A motor driver board, 49 x 94 mm, sits in a flat box on the aluminium wall of an exoskeleton's joint drive. This part carries the board and leads the heat of its power stage, which drives 14 A while the wearer rises, into that wall. Measure from the part's centre, with y along the board. The wall has M3 tapped holes at (0, ±22). The board is held by M3 screws at (-18.5, -24) and (18.5, 24), whose tips reach 2.9 mm beyond a soft 0.5 mm heat-conducting pad under the board. The pad must lie on an unbroken level. The box is 50.8 mm wide inside, and the part may be up to 4 mm thick. 400 a year are fitted.

Heat should cross this part, and screws should hold in it. A piece of 3 mm 5052 sheet does both. Over 49 x 58 mm its own resistance is 0.003 / (138 x 0.00284) = 0.008 K/W, so the soft pad matters far more than the metal.

The thickness comes from the screws. The board's screws reach 2.9 mm into the part, so 3 mm gives them thread over their whole reach. The two screws to the wall are countersunk and end flush, which lets the pad lie flat over them.

The width is the board's own 49 mm, which just enters the box. The outline is laser cut with 2 mm corners. The holes are drilled, tapped and countersunk in a jig, and tumbling removes burrs that would hold the faces apart. The metal stays bare.

The part in OpenSCAD (millimetres):

```openscad
// Heat spreader.

$fn = 96;

SPREADER_T = 3;
SPREADER_SCREWS = [-22, 22];
DRIVER_SIZE = [49, 94];
DRIVER_HOLES = [[-18.5, -24], [18.5, 24]];
SPREADER_L = 58;
CLEAR = 3.4;  // an M3 screw
SUNK = 2.24;  // a countersunk head, in diameters
eps = 0.01;

module centred(w, h, r) {
    offset(r) square([w - 2 * r, h - 2 * r], center = true);
}

// A hole down from z = 0; mouth is the diameter of a 90 degree countersink.
module hole(d, depth, mouth = 0) {
    translate([0, 0, -depth - eps])
        cylinder(d = d, h = depth + 2 * eps);
    if (mouth > 0)
        translate([0, 0, (d - mouth) / 2])
            cylinder(r1 = d / 2, r2 = mouth / 2 + eps, h = (mouth - d) / 2 + eps);
}

module spreader_outline() {
    centred(DRIVER_SIZE[0], SPREADER_L, 2);
}

difference() {
    linear_extrude(SPREADER_T) spreader_outline();
    for (p = DRIVER_HOLES)
        translate([p[0], p[1], SPREADER_T]) hole(3, SPREADER_T);
    for (y = SPREADER_SCREWS)
        translate([0, y, SPREADER_T]) hole(CLEAR, SPREADER_T, SUNK * 3);
}
```
